- Keeps a sliding latch bolt down on the root of a drone's folding arm, guides it straight and stops it at both ends of its 4 mm travel.
- Datum: the outer of two M2.5 threads in the flat pad under the bolt. The other is 20 mm inboard, and the pad ends 27 mm inboard.
- The bolt is 10 mm wide and 4.5 mm thick, and slides outboard to open. Shut, its two windows, both 4.6 mm wide, run from 17.5 to 26.5 mm inboard, and from 14.5 mm inboard to 2.8 mm outboard.
- A coil spring, 3 mm across and 12 mm long, lies in the second window against its inboard end. It needs a fixed seat 2.5 mm inboard of the datum.
- A keeper pin pushes the bolt's nose down, 37.5 mm inboard, with about 60 N in a 3 g landing.
- Dust, no lubrication. 2,000 a year.

One bar with two feet can do all three jobs, so I mill it from 6061 with the feet up, then face the back. The feet are 4.6 mm high, which leaves the 4.5 mm bolt 0.1 mm to slide when the screws are tight. They are 4.4 mm wide in the 4.6 mm windows.

Each foot is 5 mm long. The inner one meets the ends of its 9 mm window after exactly 4 mm of travel; the outer one's face is the spring's seat.

The nose tries to tip the bolt, and tipping makes it jam when dry. As the arm snaps shut, the keeper pin lifts the nose, so the bar reaches 33.5 mm inboard, within 4 mm of the pin. In a landing the pin presses the nose down over the pad's inboard end, and the outboard part of the bolt lifts against the bar with about 20 N. That load falls beside the outer foot and its screw, so a section of 8 × 1.5 mm is ample.

The part in CadQuery (millimetres):

```python
"""Latch guide, with its feet down on the pad at z = 0. x runs outboard, and the datum screw is at x = -2.5."""

import cadquery as cq

LATCH_SCREWS = (-22.5, -2.5)
LATCH_T = 4.5
GUIDE_FOOT, GUIDE_T, GUIDE_BACK = LATCH_T + 0.1, 1.5, -36


def block(x0, x1, y0, y1, start, end, r):
    """A box between the given limits, with upright edges of radius r."""
    return (
        cq.Workplane("XY", origin=((x0 + x1) / 2, (y0 + y1) / 2, start))
        .rect(x1 - x0, y1 - y0)
        .extrude(end - start)
        .edges("|Z")
        .fillet(r)
    )


part = block(GUIDE_BACK, 0.8, -4, 4, GUIDE_FOOT, GUIDE_FOOT + GUIDE_T, r=2)
for x in LATCH_SCREWS:
    part = part.union(block(x - 2.5, x + 2.5, -2.2, 2.2, 0, GUIDE_FOOT, r=1))

holes = (
    cq.Workplane("XY")
    .pushPoints([(x, 0) for x in LATCH_SCREWS])
    .circle(2.7 / 2)
    .extrude(GUIDE_FOOT + GUIDE_T)
)

result = part.cut(holes)
```
